- Upper half of a small walking robot's right foot. It covers the toe and heel and leaves the ankle free to swing.
- Datum: the ankle's roll axis, running fore and aft. x outward, y backward, z up.
- Sole below: rim at z −5, x −24.5 to 43.5, y −60 to 55, corner radii 14 mm inside and 15 mm outside. Screws come up through it at x −6.5 and 17.5, y −43 and 41.
- Ankle drive and its bracket, fixed to the sole: x −10 to 26.5, up to z 10.5, screw heads out to y ±24.1.
- A fork with round ends, radius 9.5, swings about the axis, also out to y ±24.1: 55° toward the inner side, 14° outward. Its crosspiece lies 19 mm from the axis and, upright, spans x ±22.5.
- The left foot may come up to x −25.
- The sole carries the 1.8 kg robot; this part takes kicks and falls.
- 2,000 a year.

Knocks and a visible surface call for PC-ABS, injection moulded, with a 1.6 mm wall. The rim matches the sole, 68 x 115 mm, and stays 0.5 mm inside the line between the feet.

The swinging ankle splits the top into a toe cap and a heel cap with a well between them. The well is 50.4 mm long at its floor and opens upward by 3° at each end. A window in the floor lets drive and fork through, 0.6 mm clear of the screw heads. The floor tilts 3°, lower on the inner side, where the fork swings further.

The caps are domed up to z 14.9, at the edge of the well, their outer walls lean inward, and the edges between dome and walls are rounded to 3 mm. So little catches the other foot, and the whole shell leaves the mould in one straight pull, without slides.

Four bosses, 4.2 mm across at the seam, take tapping screws from below in 10 mm deep cored holes.

CAD program (CadQuery, mm):

```python
"""Right foot shell. All numbers take x outward; the last line mirrors the part, so the result's outer side lies toward -x."""

import math
import cadquery as cq

PILOT_2 = 1.6
WALL = 1.6
FOOT_IN, FOOT_OUT, TOE, HEEL = -24.5, 43.5, -60, 55  # with parallel legs the feet pass 1 apart
FOOT_SEAM = -5
FOOT_TOP = 16.5
FOOT_ROWS = [(FOOT_SEAM, 0, 0, 0, 0, 14, 15), (1, 2.2, 1.1, 5, 2.5, 14, 19.5), (7, 5, 3.8, 11, 6, 14, 22), (13, 8.5, 9.5, 18, 10.5, 13.5, 20), (19, 12.8, 19, 26, 16, 12, 14)]
TOE_DOME, HEEL_DOME = (-39.5, 70), (37, 60)  # y of the corner between the flat top and a 45-degree slope, and the radius that rounds it
FOOT_SCREWS = [(x, y) for x in (-6.5, 17.5) for y in (-43, 41)]


def tan(degrees):
    return math.tan(math.radians(degrees))


def rounds(spots, d, z0, z1, draft):
    """Bosses or holes of diameter d at z0, narrowing by draft toward z1."""
    height = z1 - z0
    cone = cq.Solid.makeCone(d / 2, d / 2 - height * tan(draft), height)
    return (
        cq.Workplane("XY", origin=(0, 0, z0))
        .pushPoints(spots)
        .eachpoint(lambda loc: cone.moved(loc), True, combine=True)
    )


def pilots(spots, d, z0, z1):
    """Cored holes for tapping screws, with draft."""
    return rounds(spots, d + 0.08, z0, z1, 0.55)


def creases(body, where):
    """The sharp edges whose middles the test picks."""
    faces = [(f, f.Edges()) for f in body.val().Faces()]

    def sharp(edge):
        middle = edge.positionAt(0.5)
        normals = [f.normalAt(middle) for f, edges in faces if any(edge.isSame(e) for e in edges)]
        return len(normals) == 2 and math.degrees(normals[0].getAngle(normals[1])) > 8

    return body.edges().filter(lambda e: where(e.positionAt(0.5)) and sharp(e))


OPENING, OPENING_DRAFT, SILL, FOOT_BLEND = 25.2, 3, -0.8, 3
OPENING_FLOOR = cq.Plane((0, 0, SILL), (1, 0, tan(3)), (-tan(3), 0, 1))  # lower on the inner side, where the ankle swings further


def foot_section(z, x0, x1, y0, y1, r_in, r_out):
    """A rectangle at height z, its corners rounded by r_in at x0 and by r_out at x1."""
    k = 1 - math.sqrt(0.5)
    m_in, m_out = k * r_in, k * r_out
    return (
        cq.Workplane("XY", origin=(0, 0, z))
        .moveTo(x0, y0 + r_in)
        .threePointArc((x0 + m_in, y0 + m_in), (x0 + r_in, y0))
        .lineTo(x1 - r_out, y0)
        .threePointArc((x1 - m_out, y0 + m_out), (x1, y0 + r_out))
        .lineTo(x1, y1 - r_out)
        .threePointArc((x1 - m_out, y1 - m_out), (x1 - r_out, y1))
        .lineTo(x0 + r_in, y1)
        .threePointArc((x0 + m_in, y1 - m_in), (x0, y1 - r_in))
        .close()
        .val()
    )


def foot_skin(rows, inset):
    """A loft through the rows, moved in square to its sloping walls."""
    sections = []
    for k, (z, *sides, r_in, r_out) in enumerate(rows):
        before, after = rows[max(k - 1, 0)], rows[min(k + 1, len(rows) - 1)]
        inner, outer, toe, heel = (side + inset * math.hypot(1, (after[i] - before[i]) / (after[0] - before[0])) for i, side in enumerate(sides, 1))
        sections.append(foot_section(z, FOOT_IN + inner, FOOT_OUT - outer, TOE + toe, HEEL - heel, r_in - inset, r_out - inset))
    return cq.Workplane(obj=cq.Solid.makeLoft(sections))


def foot_dome(inset):
    """The flat top with its rounded slopes toward toe and heel, as a bar along x."""
    (toe, toe_r), (heel, heel_r), fall = TOE_DOME, HEEL_DOME, 45
    toe, heel, top = toe + inset * tan(22.5), heel - inset * tan(22.5), FOOT_TOP - inset
    return (
        cq.Workplane("YZ", origin=(-50, 0, 0))
        .polyline([(toe - fall, top - fall), (heel + fall, top - fall), (heel, top), (toe, top)])
        .close()
        .extrude(110)
        .edges("|X").edges(">Z").edges("<Y").fillet(toe_r - inset)
        .edges("|X").edges(">Z").edges(">Y").fillet(heel_r - inset)
    )


def foot_opening(grow=0):
    """The well between toe cap and heel cap, in which the ankle swings."""
    height = 40 + grow
    spread = grow + height * tan(OPENING_DRAFT)
    return (
        cq.Workplane(OPENING_FLOOR)
        .workplane(offset=-grow)
        .center(10, 0)
        .rect(140 + 2 * grow, 2 * (OPENING + grow))
        .workplane(offset=height)
        .rect(140 + 2 * spread, 2 * (OPENING + spread))
        .loft(ruled=True)
        .faces("<Z").edges().fillet(0.4 + grow)
    )


def foot_body(inset=0):
    body = foot_skin(FOOT_ROWS, inset).intersect(foot_dome(inset))
    body = creases(body, lambda p: p.z > FOOT_SEAM + 2).fillet(FOOT_BLEND - inset)
    return body.cut(foot_opening(inset))


def make_left_foot_shell():
    bosses = rounds(FOOT_SCREWS, 4.2, FOOT_SEAM, FOOT_TOP, -0.6).intersect(foot_body(WALL / 2))
    window = (
        cq.Workplane(OPENING_FLOOR)
        .workplane(offset=1)
        .center((33 - 20.5) / 2, 0)
        .placeSketch(cq.Sketch().rect(33 + 20.5, 2 * (OPENING - 0.5)).vertices().fillet(1.5))
        .extrude(-WALL - 2)
    )
    return (
        foot_body()
        .cut(foot_body(WALL))
        .cut(window)
        .union(bosses)
        .cut(pilots(FOOT_SCREWS, PILOT_2, FOOT_SEAM, FOOT_SEAM + 10))
    )


result = make_left_foot_shell().mirror("YZ")
```
